A robot's mast is a hoop of 38.1 mm stainless tube that carries a camera and two sprinklers. Its two legs need tying together low down.

Take x forward and z up, in the hoop's own plane. The tie's centre line meets the rear leg's at x -340, z 726, and the front leg's at x -200, z 602. Going down, the rear leg leans 8° backward and the front leg 1.5° forward. Two more ties of the same tube zigzag between the legs above this one; the nearer one's centre line meets the rear leg's at z 740 and the front leg's at z 804. The legs carry cooling water at up to 10 bar, so their walls must stay whole. Close to the front leg, roof lids lift past on both sides, 13 mm from the hoop's plane.

There is no set load: it keeps the legs from spreading or folding when the mast is knocked. It lives in heat and constant spray. Sixty a year.

Sloping the other way from the next tie above, it makes a triangle with that tie and the front leg, so a knock loads it mostly along its length. A light tube is enough: 19.05 x 1.6 mm in stainless 304, which welds to the legs and stands the spray.

At half the leg's diameter it sits well on the leg, since the saddle reaches only 30° to either side. It also stays within 9.5 mm of the hoop's plane, clear of the lids.

The centre lines meet the legs 187 mm apart. I saw the tube to length and cope both ends to 38.1 mm with a hole saw. The angles differ, about 57° at the rear leg and 47° at the front, so a jig sets each cut. The coped ends rest on the outside of the legs and are welded all round. Nothing pierces the water tube.

CAD program (CadQuery, mm):

```python
"""Lower brace, in its own frame: the origin is where its centre line meets the rear leg's, z runs along it to the front leg, and x points left, square to the hoop's plane."""

import math
import cadquery as cq

MAST_D = 38.1
MAST_R = 47.6
MAST_BEND = (-257, 976)
BRACE_D = 19.05
BRACE_WALL = 1.6
REAR_LEAN, FRONT_LEAN = 8, 1.5
BRACES = [(898, 822), (740, 804), (726, 602)]  # heights at the rear leg and at the front leg
LEFT = (0, 1, 0)


def polar(radius, angle):
    return radius * math.cos(math.radians(angle)), radius * math.sin(math.radians(angle))


def leg_x(z, rear):
    """Where a leg of the mast passes that height."""
    lean, way = (REAR_LEAN, -1) if rear else (FRONT_LEAN, 1)
    return MAST_BEND[0] + way * (MAST_R / math.cos(math.radians(lean)) + (MAST_BEND[1] - z) * math.tan(math.radians(lean)))


def leg(rear):
    """A plane across a leg where the bend ends; its normal runs up the leg."""
    u, v = polar(MAST_R, 180 - REAR_LEAN if rear else FRONT_LEAN)
    return cq.Plane(
        origin=(MAST_BEND[0] + u, 0, MAST_BEND[1] + v),
        xDir=(-u, 0, -v) if rear else (u, 0, v),
        normal=(v, 0, -u) if rear else (-v, 0, u),
    )


LEG_LONG = 515


def brace_line(number):
    rear, front = (cq.Vector(leg_x(z, back), 0, z) for z, back in zip(BRACES[number], (True, False)))
    return cq.Plane(origin=rear, xDir=LEFT, normal=front - rear), (front - rear).Length


def brace(number):
    plane, long = brace_line(number)
    tube = cq.Workplane("XY").circle(BRACE_D / 2).circle(BRACE_D / 2 - BRACE_WALL).extrude(long)
    for rear in (True, False):
        mast_leg = cq.Workplane(leg(rear)).circle(MAST_D / 2).extrude(-LEG_LONG)
        tube = tube.cut(mast_leg.val().moved(plane.location.inverse))
    return tube


result = brace(2)
```
